Each side arm of a rehabilitation chair swings on a fixed upright pin, which also holds a toothless indexing plate still above the arm. Heights are from the top of the supporting beam.

- Beam: 40 mm square mild steel tube, 2 mm wall, with a 25 mm hole through both walls. The joint is permanent.
- Arm: two sintered bushes, 25 mm bore. Their stack runs from 4 to 68 mm, and the lower flange, 39 mm across, needs a thrust face.
- Plate: 10 mm thick, underside at 68.3 mm. Its hole is 25.2 mm round with two flats 18.2 mm apart. It must not turn under 60 N m, and comes off for service with an M8 screw and a 24 mm washer.
- Tilting moment from the arm: 145 N m.
- Quantity: 200 a year.

The pin has to weld to a thin tube and run in oil-soaked bushes at hand speed, so plain S235 will do, turned from both ends.

- **Spigot:** 24.9 mm, reaching 3 mm below the beam, so that it can be welded at both walls.
- **Collar:** 36 mm across and 4 mm high; it sits on the beam and carries the lower bush.
- **Journal:** 24.96 mm for the bushes.
- **Top:** two milled flats, 18 mm apart, start at 68.3 mm. Their ledges carry the plate and leave the bushes 0.3 mm of end play. The pin ends 0.4 mm below the plate's top, so the washer clamps the plate and not the pin. The M8 thread is 16 mm deep.

A 16 mm hole, 60 mm deep from below, lightens the pin. Just above the collar the section still has 1,269 mm³: 145,000 / 1,269 = 114 MPa.

The model, in CadQuery:

```python
"""Pivot pin."""

import cadquery as cq

BEAM = 40
BEAM_TOP = 348
PIN_D, PIN_COLLAR, PIN_FLATS = 25, 4, 18
BUSH_T = 3.5
HUB_L = 57
HUB_Z = BEAM_TOP + PIN_COLLAR + BUSH_T
INDEX_Z = HUB_Z + HUB_L + BUSH_T + 0.3
INDEX_T = 10
PIN_SEAT, PIN_TOP = INDEX_Z - BEAM_TOP, INDEX_Z - BEAM_TOP + INDEX_T - 0.4
PIN_BOTTOM = -BEAM - 3
PIN_BORE = (16, 60)  # lightening hole from below
SHANK_R, COLLAR_R, JOURNAL_R = (PIN_D - 0.1) / 2, 36 / 2, (PIN_D - 0.04) / 2
EDGE = 0.5
THREAD_D, THREAD_PITCH, THREAD_DEPTH, CORE_D = 8, 1.25, 16, 6.8

pin = (
    cq.Workplane("XZ")
    .polyline([
        (0, PIN_BOTTOM),
        (SHANK_R - EDGE, PIN_BOTTOM),
        (SHANK_R, PIN_BOTTOM + EDGE),
        (SHANK_R, 0),
        (COLLAR_R - EDGE, 0),
        (COLLAR_R, EDGE),
        (COLLAR_R, PIN_COLLAR - EDGE),
        (COLLAR_R - EDGE, PIN_COLLAR),
        (JOURNAL_R, PIN_COLLAR),
        (JOURNAL_R, PIN_TOP - EDGE),
        (JOURNAL_R - EDGE, PIN_TOP),
        (0, PIN_TOP),
    ])
    .close()
    .revolve(360, (0, 0, 0), (0, 1, 0))
)

flats = (
    cq.Workplane("XY", origin=(0, 0, PIN_SEAT))
    .pushPoints([(0, s * (PIN_FLATS / 2 + 5)) for s in (-1, 1)])
    .rect(PIN_D + 2, 10)
    .extrude(INDEX_T)
)

# A blind thread, with three pitches of core hole under it.
top = cq.Workplane("XY", origin=(0, 0, PIN_TOP))
thread = top.circle(THREAD_D / 2).extrude(-THREAD_DEPTH)
core = top.circle(CORE_D / 2).extrude(-(THREAD_DEPTH + 3 * THREAD_PITCH))

bore = cq.Workplane("XY", origin=(0, 0, PIN_BOTTOM)).circle(PIN_BORE[0] / 2).extrude(PIN_BORE[1])

result = pin.cut(flats).cut(thread).cut(core).cut(bore)
```
